An alternator of 3,900 kg stands on two long feet, and under each foot this pad links it to the skid. The skid offers two hollow cross members, 100 mm wide with 8 mm walls, their centres 574 mm apart; the foot's underside is 25 mm above them, and the pad is welded to both. The foot is 750 mm long and its flat underside reaches 47 mm inward and 65 mm outward from its line of two M24 studs, which stand over the middles of the cross members; each pad may have to carry half the alternator's weight, 19 kN, in an engine room aired from outdoors, and 80 pads are made a year.

The studs need a thread, and the cross members can't give it: their 8 mm wall holds fewer than three turns of M24, and no nut can be reached inside them. The pad fills the 25 mm under the foot with solid S235 and is tapped right through, which gives about one diameter of thread.

One plate, 800 × 170 mm, spans both cross members, so the foot is also supported between them. If the pad alone carried 19 kN spread over the 574 mm span, it would bend with 19,000 × 574 / 8 = 1.36 kNm, or 77 MPa.

The plate stands out by 25 mm at the foot's ends and by 20 mm or more along its sides. It is laser-cut, and the two holes are drilled and tapped 574 mm apart. With the holes on its centre line, the same pad fits under either foot.

The model, in OpenSCAD:

```openscad
// Foot pad.

$fn = 96;

foot_pad = [800, 170, 25];
foot_x = [475, 1225];
foot_bolt_x = [563, 1137];
foot_bolt_hole_d = 24;
eps = 0.1;

// A flat piece, with holes of one size through it.
module plate(size, points, d) {
    difference() {
        translate([-size.x / 2, -size.y / 2, 0])
            cube(size);
        for (p = points)
            translate([p.x, p.y, -eps])
                cylinder(d = d, h = size.z + 2 * eps);
    }
}

module foot_pad() {
    mid_x = (foot_x[0] + foot_x[1]) / 2;
    plate(foot_pad, [for (x = foot_bolt_x) [x - mid_x, 0]], foot_bolt_hole_d);
}

foot_pad();
```
